The arm of a micro servo pulls the pushrods of a model aircraft. Owners break it, and replace it themselves. Heights are in mm from its underside, on the output axis.
- Output spline: 20 teeth, 4.4 over the tips, 4.0 at the roots, entering from below and ending at 3.3.
- Screw from above: 2 x 4.5, head 3.6 x 0.9. The hole beneath it ends at -1.0.
- The servo's case has a ring 6.7 across, with its top at -0.3, and a roof at -0.8.
- The aircraft's hatch is at 5.8.
- Pushrod wire is 0.8 to 1 mm. Offer at least two levers between 4 and 9 mm, on any side.
- Stall torque is 0.08 N m, about 10 N at a lever of 8 mm.
- It must stay on by hand before the screw is in. 200,000 a year, plus spares.

An arm that bends and springs back saves a return, so I mould it in nylon. Four arms let the owner run the wire to any side. Each has 1.1 mm holes at 4.8 and 8.3. Holes of 1 mm would be too tight for the thickest wire, which must turn in them: a moulded hole can come out 0.1 small and pinch it. The holes are formed on ground pins, corrected at the tool trial to hold 0.05 each way; the smallest, 1.05, still lets the wire turn.

The arms sit at the top of the hub, from 3.0 to 4.0, which leaves 3.8 above the roof for the wire's bent end. A 1 mm wire lying on them reaches 5.0, which leaves 0.8 under the hatch for the lift of its bend. The screw's head stands on the hub and ends at 4.9. To sink it flush over the same web, the arms and the hub would have to end at 4.9 too; the wire would then reach 5.9 and strike the hatch by 0.1, or more where its bend lifts it. The price is throw: the head stands in the way of a wire that swings over the hub. A 1 mm wire strikes it when the arm is 61 degrees from square to the wire at the inner hole, or 74 at the outer, and the servo turns 90 each way. The leaflet must tell owners to limit the throw in the transmitter, to 55 degrees at the inner hole and 70 at the outer. The arms are 3.5 wide and 1 thick. At stall 10 N on the outer hole bends an arm by 51 N mm at the hub's edge, about 25 MPa, which nylon takes.

The hub is 6.4 across, with 1 mm of wall outside the spline's tips. Its socket is 0.02 smaller than the spline, so it pushes on by hand and holds. A web of 0.7 rests on the spline's end, and the screw clamps it there. The screw's tip stops 0.5 short of the bottom of its hole.

The part in CadQuery (millimetres):

```python
"""Horn."""

from math import cos, radians, sin, sqrt, tan
import cadquery as cq

FIT = 0.1
TIGHT = 0.02
DRAFT = 0.5
LEAD_IN = 0.2
HORN_SCREW_CLEAR = 2.2
SPLINE_D, SPLINE_ROOT_D, SPLINE_TEETH, SPLINE_TOP = 4.4, 4, 20, 22.9
HORN_SPAN, ARM_W, ARM_T, HUB_D, HORN_Z, HORN_TOP = 19.4, 3.5, 1, 6.4, 19.6, 23.6  # low enough for a wire on the arms to clear the hatch
LINK_RADII, LINK_D = (4.8, 8.3), 1.1  # for 0.8 to 1 mm pushrod wire, which must turn in them
HORN_DRAFT, HORN_EDGE_R = 1, 0.2


def polar(r, angle):
    return r * cos(radians(angle)), r * sin(radians(angle))


def serrated_outline(tip_d, root_d, teeth, z):
    tooth = [(root_d / 2, -0.4), (tip_d / 2, -0.1), (tip_d / 2, 0.1), (root_d / 2, 0.4)]
    points = [polar(r, (k + part) * 360 / teeth) for k in range(teeth) for r, part in tooth]
    return cq.Workplane("XY").workplane(offset=z).polyline(points).close()


def spline_outline(play, z):
    return serrated_outline(SPLINE_D + play, SPLINE_ROOT_D + play, SPLINE_TEETH, z)


def arms_outline(z):
    side = ARM_W / 2
    root = sqrt((HUB_D / 2) ** 2 - side**2)  # where an arm's side meets the hub
    tip = HORN_SPAN / 2
    outline = cq.Workplane("XY").workplane(offset=z).moveTo(root, -side)
    for c, s in ((1, 0), (0, 1), (-1, 0), (0, -1)):

        def turn(x, y):
            return x * c - y * s, x * s + y * c

        outline = (
            outline.lineTo(*turn(tip - side, -side))
            .threePointArc(turn(tip, 0), turn(tip - side, side))
            .lineTo(*turn(root, side))
            .threePointArc(turn(*polar(HUB_D / 2, 45)), turn(side, root))
        )
    return outline.close()


arm_z, top = HORN_TOP - ARM_T - HORN_Z, HORN_TOP - HORN_Z
horn = (
    arms_outline(arm_z)
    .extrude(ARM_T, taper=HORN_DRAFT)
    .faces(">Z")
    .edges()
    .fillet(HORN_EDGE_R)
)
hub = cq.Solid.makeCone(HUB_D / 2 - arm_z * tan(radians(DRAFT)), HUB_D / 2, arm_z)
horn = horn.union(cq.Workplane(obj=hub))
for radius in LINK_RADII:
    links = (
        cq.Workplane("XY")
        .workplane(offset=arm_z)
        .polarArray(radius, 0, 360, 4)
        .circle(LINK_D / 2)
        .extrude(ARM_T)
    )
    horn = horn.cut(links)
# Spline socket with its lead-in: a push fit, so that the horn stays on before its screw is in
horn = horn.cut(spline_outline(-TIGHT, 0).extrude(SPLINE_TOP - HORN_Z))
lead_in = cq.Solid.makeCone(SPLINE_D / 2 + LEAD_IN, SPLINE_ROOT_D / 2 - FIT, 2 * LEAD_IN)
horn = horn.cut(cq.Workplane(obj=lead_in))
# Hole for the screw, whose head stands on the hub
horn = horn.cut(cq.Workplane("XY").circle(HORN_SCREW_CLEAR / 2).extrude(top))

result = horn
```
